Please design the front wall of a benchtop machine's base; we build 20 a year. It stands upright between deck and floor, which leave 80 mm, and between two corner posts, which leave 392 mm.

Take its centre as datum, y to the right seen from outside, z up. The posts have M5 threads at (±184, 0). Blocks behind the wall take 2.9 mm tapping screws at (±105, ±30) and (0, −30). A C14 mains inlet sits at (−123, 0), its flange behind the wall, with a body 26 x 19 mm and M3 screws 40 mm apart along y. A boot of V0 plastic, held by the same screws, covers its tabs. An air regulator sits at (125, 0), also from behind: neck 30 mm, four M4 threads on a 34 mm square. With its gauge it weighs 0.27 kg and hangs on this wall alone.

Mains wiring runs behind it, and customers see the outer face.

Everything here lies in one plane, so a flat sheet does the job: 6 mm yellow acrylic, laser cut, with the small screw holes drilled. Acrylic insulates, so the wall needs no earth lead beside the mains inlet, and its colour goes right through, so there is no paint. Acrylic burns, though, so the inlet must never be wired without its V0 boot, which keeps a hot joint off the wall. At 20 a year a cutting file is the only tooling.

The outline is 391.5 x 79.5 mm, which leaves a gap of 0.25 mm at each edge. At 392 x 80 mm, the full size of the opening, there would be no room for the tolerances of the cut and the posts. Screw holes are 5.5 mm for M5, 4.5 mm for M4, and 3.4 mm for M3 and the tapping screws, which leaves play for the neighbours' tolerances.

The inlet's cut-out is 27.5 x 20 mm with 2 mm corners; sharp ones would start cracks in acrylic. It leaves a 4.5 mm web to each inlet screw. The regulator's hole is 30.5 mm, so the neck passes freely and the four M4 screws carry the weight.

The model, in build123d:

```python
"""Front panel.

x is the brief's y, and y is its z but counted from the table, so the wall's centre is at (0, 46). The outer face is at z = 6.
"""

from build123d import *

BOTH = (-1, 1)
CUT = Mode.SUBTRACT
M3_CLEAR, M4_CLEAR, M5_CLEAR = 3.4, 4.5, 5.5
SHEET, THIN_SHEET = 6, 3
WIDTH = 410
FOOT_H = 3
BASE_Z, BASE_H = FOOT_H + THIN_SHEET, 80
BASE_MID, DECK_UNDER = BASE_Z + BASE_H / 2, BASE_Z + BASE_H
OUT_Y = WIDTH / 2
NOSE = 9  # the strip of a corner post that shows beside the wall
EDGE_GAP = 0.25  # at each edge, for the tolerances of the cut and the posts
POST_SCREW = 21
ANGLE_UP = 10
ANGLE_Y = 105
MAINS_Y, MAINS_PITCH = -123, 40  # IEC 60320 C14
FRONT_REGULATOR_Y = 125
REGULATOR_PITCH = 34
REGULATOR_NECK = 30


def grid(along_x, along_y, centre=(0, 0)):
    return [(centre[0] + i * along_x / 2, centre[1] + j * along_y / 2) for i in BOTH for j in BOTH]


def holes(d, points):
    """Round holes in the sketch at hand."""
    with Locations(*points):
        Circle(d / 2, mode=CUT)


ANGLE_LEVELS = (BASE_Z + ANGLE_UP, DECK_UNDER - ANGLE_UP)
END_ANGLE_SCREWS = [(s * ANGLE_Y, z) for s in BOTH for z in ANGLE_LEVELS] + [(0, ANGLE_LEVELS[0])]
END_POST_SCREWS = [(s * (OUT_Y - POST_SCREW), BASE_MID) for s in BOTH]
MAINS_SCREWS = [(MAINS_Y + s * MAINS_PITCH / 2, BASE_MID) for s in BOTH]
FRONT_REGULATOR_SCREWS = grid(REGULATOR_PITCH, REGULATOR_PITCH, (FRONT_REGULATOR_Y, BASE_MID))


def end_sketch():
    with BuildSketch() as end:
        with Locations((0, BASE_MID)):
            Rectangle(WIDTH - 2 * NOSE - 2 * EDGE_GAP, BASE_H - 2 * EDGE_GAP)
        holes(M5_CLEAR, END_POST_SCREWS)
        holes(M3_CLEAR, END_ANGLE_SCREWS)
    return end.sketch


with BuildPart() as panel:
    with BuildSketch():
        add(end_sketch())
        with Locations((MAINS_Y, BASE_MID)):
            RectangleRounded(27.5, 20, 2, mode=CUT)  # cut-out for an IEC 60320 C14 inlet
        holes(M3_CLEAR, MAINS_SCREWS)
        holes(REGULATOR_NECK + 0.5, [(FRONT_REGULATOR_Y, BASE_MID)])
        holes(M4_CLEAR, FRONT_REGULATOR_SCREWS)
    extrude(amount=SHEET)

result = panel.part
```
